- Six of these steady a taped ring coil of about 0.36 kg between the two floors of a plastic case, three at each end, 120° apart.
- Datum: the coil's axis and end face. The end face spans radii 34.9 to 47.6 mm, with rounded edges.
- The case floor lies 1.4 mm from that face, and this gap varies with moulding and winding.
- The pad must stay where it is put while the case is closed, and must not load the coil hard: the core inside is sensitive to stress.
- It works at −45 to +45 °C, sealed in for life.
- 180,000 a year.

The gap varies and the coil dislikes pressure, so the pad is soft foam rather than a moulded rib. It is 2 mm thick and is squeezed to 1.4 mm. That 30% gives a light hold and some travel either way for tolerance.

The outline is 20 × 8 mm. Centred on the end face, its corners reach a radius of 46.2 mm, inside the coil's edge. Adhesive on both faces keeps the pad in the case during assembly and then grips the coil's tape.

At this number it is cut from sheet with a steel-rule die. The corners are rounded to 1 mm.

CAD program (CadQuery, mm):

```python
"""Coil pad, drawn unsqueezed.

The origin is the centre of one adhesive face, not the coil's axis; in place it lies 41.25 mm from that axis,
with the pad's long side (X) square to the radius and Z along the axis.
"""

import cadquery as cq

PAD = (20, 8)
PAD_T = 2
PAD_R = 1

result = (
    cq.Workplane("XY")
    .rect(*PAD)
    .extrude(PAD_T)
    .edges("|Z")
    .fillet(PAD_R)
)
```
